This is the first reduction in the wheel drive of a small robot; we need 200,000 a year. It turns freely on a fixed, greased 2 mm steel pin.

Measure z along the pin from the thrust seat in the gear case. A second seat faces it at z = 9.3; both are 4.6 mm across. On one side, 16 mm away, is the motor's acetal pinion: 12 teeth, module 0.5, 20 degrees, profile shift +0.3, z = 0.1 to 6.1. On the other side, also at 16 mm, is the acetal wheel to be driven: 52 teeth, module 0.5, shift -0.3, z = 4.6 to 8.6. That wheel's own thrust boss begins at z = 4.4.

The motor runs at 7,500 rpm. In a jam this gear passes on 8 mN m. Keep it quiet and cheap.

At 16 mm centres and module 0.5 each pair has 64 teeth, so the part needs a 52-tooth wheel and a 12-tooth pinion in one piece. I mould it in PA6, because both mates are acetal and unlike plastics wear better together.

The wheel is 3.5 mm wide and ends at z = 3.9, clear of its neighbour's boss. The pinion runs on to 9.1 and covers the driven wheel's whole face. Twelve standard teeth would be undercut, so the pinion is shifted out by 0.3 and the wheel in by 0.3. In a jam the pinion's teeth carry 8 / 3 = 2.7 N, about 4.4 MPa on a 4 mm face with a form factor of 0.3.

The web is 1.6 mm thick, so that the rim cools evenly. The bore is 2.15 mm, with 0.4 mm of end float. The gate sits on a hub face sunk 0.5 mm beside the thrust boss, where its scar touches nothing.

The part in build123d (millimetres):

```python
"""First gear."""

from functools import cache
from math import acos, cos, degrees, pi, radians, sin, tan
from build123d import *

THIN = 1.6
DRAFT = 1.0
PIN_RUN = 2.15
PRESSURE_ANGLE, SHIFT, BACKLASH = 20.0, 0.3, 0.1
PINION = 12
FINE = 0.5
WHEEL_TEETH = 52
GATE_SINK = 0.5
BASE = (Align.CENTER, Align.CENTER, Align.MIN)
ADD = Mode.ADD
CUT = Mode.SUBTRACT


def slope(height, draft=DRAFT):
    return height * tan(radians(draft))


def polar(r, angle):
    return r * cos(radians(angle)), r * sin(radians(angle))


def outline(points, r=0.0):
    if sum(a[0] * b[1] - b[0] * a[1] for a, b in zip(points, [*points[1:], points[0]])) < 0:
        points = points[::-1]
    with BuildSketch() as sketch:
        Polygon(*points, align=None)
        if r:
            fillet(sketch.vertices(), r)
    return sketch.face()


@cache
def teeth(count, module):
    """Involute teeth. Pinions are shifted out and have a tooth on the x axis; wheels are shifted in and have a gap there."""
    shift, addendum, turn = (SHIFT, 0.9, 0) if count == PINION else (-SHIFT, 1.0, 180 / count)
    pitch, angle = module * count / 2, radians(PRESSURE_ANGLE)
    base, tip, root = pitch * cos(angle), pitch + module * (addendum + shift), pitch - module * (1.25 - shift)
    thick = module * (pi / 2 + 2 * shift * tan(angle)) - BACKLASH / 2
    half = lambda r: degrees(thick / (2 * pitch) + tan(angle) - angle - tan(acos(min(base / r, 1))) + acos(min(base / r, 1)))
    foot = base if base > root + 0.1 else root
    flank = [foot, (foot + tip) / 2, tip]
    edges = []
    for k in range(count):
        mid = turn + k * 360 / count
        rise, fall = [polar(r, mid - half(r)) for r in flank], [polar(r, mid + half(r)) for r in flank[::-1]]
        before, after = polar(root, mid - half(foot)), polar(root, mid + half(foot))
        edges += [Edge.make_three_point_arc(*rise), Edge.make_line(rise[2], fall[0]), Edge.make_three_point_arc(*fall)]
        edges += [Edge.make_line(before, rise[0]), Edge.make_line(fall[2], after)] if foot > root else []
        edges.append(Edge.make_line(after, polar(root, mid + 360 / count - half(foot))))
    return Face(Wire(edges))


def drafted(face, z0, z1, draft=DRAFT):
    """The sketch at z0, extruded to z1 and narrowing by the draft."""
    face = face if face.normal_at().Z > 0 else -face
    solid = Solid.extrude_taper(face, (0, 0, abs(z1 - z0)), draft) if draft else Solid.extrude(face, (0, 0, abs(z1 - z0)))
    return (solid if z1 > z0 else solid.mirror(Plane.XY)).translate((0, 0, z0))


def pad(faces, z0, z1, draft=DRAFT, mode=ADD):
    add([drafted(face, z0, z1, draft) for face in (faces if isinstance(faces, list) else [faces])], mode=mode)


def post(places, d, z0, z1, draft=DRAFT, mode=ADD):
    """Round posts or cores from their root z0 to their tip z1, where they are d across."""
    radii = [d / 2 + slope(abs(z1 - z0), draft), d / 2][:: 1 if z1 > z0 else -1]
    with Locations(*[(x, y, min(z0, z1)) for x, y in places]):
        Cone(*radii, abs(z1 - z0), align=BASE, mode=mode) if draft else Cylinder(d / 2, abs(z1 - z0), align=BASE, mode=mode)


def bore(places, d, z0, z1, lead=0.0):
    """Straight holes from their mouth z0, with a lead-in there."""
    step = lead if z1 > z0 else -lead
    mouth = [(d / 2 + lead, z0), (d / 2, z0 + step)] if lead else [(d / 2, z0)]
    turned([(0, z0), *mouth, (d / 2, z1), (0, z1)], places, CUT)


def turned(profile, places=((0, 0),), mode=ADD):
    """A profile of (radius, z), revolved about upright axes."""
    solid = Solid.revolve(Plane.XZ * outline(profile), 360, Axis.Z)
    add([solid.translate((x, y, 0)) for x, y in places], mode=mode)


def gear_wheel(count, module, z0, z1, hub_r):
    """A toothed rim on a thin web."""
    pad(teeth(count, module), z0, z1, 0)
    rim_r, web = module * (count / 2 - 1.55) - 1.4, (abs(z1 - z0) - THIN) / 2
    for face, way in ((min(z0, z1), 1), (max(z0, z1), -1)):
        turned([(hub_r, face), (rim_r, face), (rim_r - 0.1, face + way * web), (hub_r + 0.1, face + way * web)], mode=CUT)


def cluster(count, width, module, length):
    """A wheel and a pinion in one, free on a pin. z = 0 is the wheel's outer face; round the thrust boss the hub is sunk for the gate's scar."""
    with BuildPart() as gear:
        gear_wheel(count, FINE, 0, width, 4.2)
        pad(teeth(PINION, module), width, length, 0)
        post([(0, 0)], 9.0, 0, GATE_SINK, 0, CUT)
        post([(0, 0)], 4.8, GATE_SINK, -0.2, 0)
        bore([(0, 0)], PIN_RUN, -0.2, length, 0.2)
    return gear.part


@cache
def make_first_gear():
    return cluster(WHEEL_TEETH, 3.5, FINE, 8.7)


result = make_first_gear()
```
